Guides a battery pack onto its two plugs inside a sealed tube of clear acrylic, where nobody can reach them. Datum: the floor of the tube's end cap.
- The cap is a cup of 60 mm bore up to 22 mm from the floor; beyond it the tube's bore is 71 mm. The opposite cap's plug begins at 200 mm.
- The floor has two M3 threads 12 mm above and below the centre, and two cable ports 13 mm to either side.
- Pack: 59 x 35 x 165 mm, edges rounded 5 mm, 0.82 kg. Its front end stops 28.4 mm from the floor.
- Two plugs, 12.6 mm across and 18 mm long, are bonded in line with the ports, just short of the pack.
- A leak probe, 24 x 11 mm, sits below the pack's front end, its leads running to the ports.
- Load: the pack's weight in any position.
- Two a year.

The pack has to find two plugs that no hand can reach, so the cradle leads it from the tube's far end. Two rails wrap the pack's narrow sides with 0.3 mm of play. They reach 197 mm from the floor, 3 mm short of the other cap, and flare over their last 16 mm to catch the pack.

The rails are 2.6 mm thick, 1 mm at the mouth. That is enough because they lie within 70.2 mm, and the 71 mm tube backs them after 0.4 mm of bending. The space above and below the pack stays open.

A 58 mm stem stands in the cap's cup and widens beyond it to carry the rails. It has 13 mm holes in which the plugs are bonded, sunk seats for two M3 screws, slots for the probe's leads and a face for the probe.

It is printed in ASA, standing on the stem with the rails upright. For two pieces a year this needs no tooling.

The model, in CadQuery:

```python
"""Pack cradle. Stands on the fore cap's floor. Its two rails lead the pack from the tube's mouth onto the plugs."""

import cadquery as cq

CLEAR = {3: 3.4, 4: 4.5, 5: 5.5, 6: 6.6}
SPIGOT_L = 24
POD_L = 226
POD_CAP_T = 8
POD_CAP_WEB = 10
POD_CAP_BORE = 60
POD_PORT_X = 13
PACK, PACK_R, PACK_PLAY, PACK_GAP = (59, 35, 165), 5, 0.3, 28.4  # the gap: from the fore cap's floor to the pack
CRADLE_D, CRADLE_SCREW_R, CRADLE_SEAT, CRADLE_RAIL_T, CRADLE_LIP_X, CRADLE_FLARE, CRADLE_FLARE_L = 70.2, 12, 5, 2.6, 19, 7, 16
PLUG_D = 12.6
PROBE = (24, 11, 3)
POD_PROBE_V = -27
POD_FLOOR_Z = POD_CAP_WEB - POD_CAP_T
CRADLE_L = POD_L - POD_FLOOR_Z - SPIGOT_L - 3


def rounded(length, width, r, z=0):
    return cq.Sketch().rect(length, width).vertices().fillet(r).reset().moved(cq.Location((0, 0, z)))


def pack_way(out, d):
    """The pack's outline, so much further out, from its fore end to a flared mouth; cut off at the diameter d."""
    section = lambda more, z: rounded(PACK[0] + 2 * more, PACK[1] + 2 * more, PACK_R + more, z=z)
    throat = CRADLE_L - CRADLE_FLARE_L
    tube = cq.Workplane("XY").circle(d / 2).extrude(CRADLE_L).rotate((0, 0, 0), (0, 0, 1), 90)
    return (
        cq.Workplane("XY")
        .placeSketch(section(out, PACK_GAP), section(out, throat), section(out + CRADLE_FLARE, CRADLE_L))
        .loft(ruled=True)
        .intersect(tube)
    )


stem, out = POD_CAP_BORE / 2 - 1, PACK_PLAY + CRADLE_RAIL_T

rails = (
    pack_way(out, CRADLE_D)
    .cut(pack_way(PACK_PLAY, CRADLE_D - 2))
    .cut(cq.Workplane("XY").box(2 * CRADLE_LIP_X, CRADLE_D, CRADLE_L, centered=(True, True, False)))
)

foot = (
    cq.Workplane("XZ")
    .polyline([
        (0, 0),
        (stem - 1, 0),
        (stem, 1),
        (stem, SPIGOT_L - POD_FLOOR_Z - 0.5),
        (CRADLE_D / 2, PACK_GAP - 1),
        (CRADLE_D / 2, PACK_GAP),
        (0, PACK_GAP),
    ])
    .close()
    .revolve(360, (0, 0), (0, 1))
)

cradle = rails.union(foot).cut(
    cq.Workplane("XY", origin=(0, PACK[1] / 2 + out, 0)).box(CRADLE_D, CRADLE_D, PACK_GAP, centered=(True, False, False))
)

# Over a cap's two ports, and for the two screws into its floor.
ports = [(s * POD_PORT_X, 0) for s in (-1, 1)]
screws = [(0, s * CRADLE_SCREW_R) for s in (-1, 1)]
cradle = (
    cradle.copyWorkplane(cq.Workplane("XY", origin=(0, 0, PACK_GAP)))
    .pushPoints(ports)
    .hole(PLUG_D + 0.4)
    .pushPoints(screws)
    .cboreHole(CLEAR[3], 7, PACK_GAP - CRADLE_SEAT)
)

# for the leak probe's leads
lead_l = -POD_PROBE_V - PROBE[1] / 2
cradle = cradle.cut(
    cq.Workplane("XY")
    .pushPoints([(x, -lead_l / 2) for x, _ in ports])
    .rect(3, lead_l)
    .extrude(PACK_GAP)
)

result = cradle
```
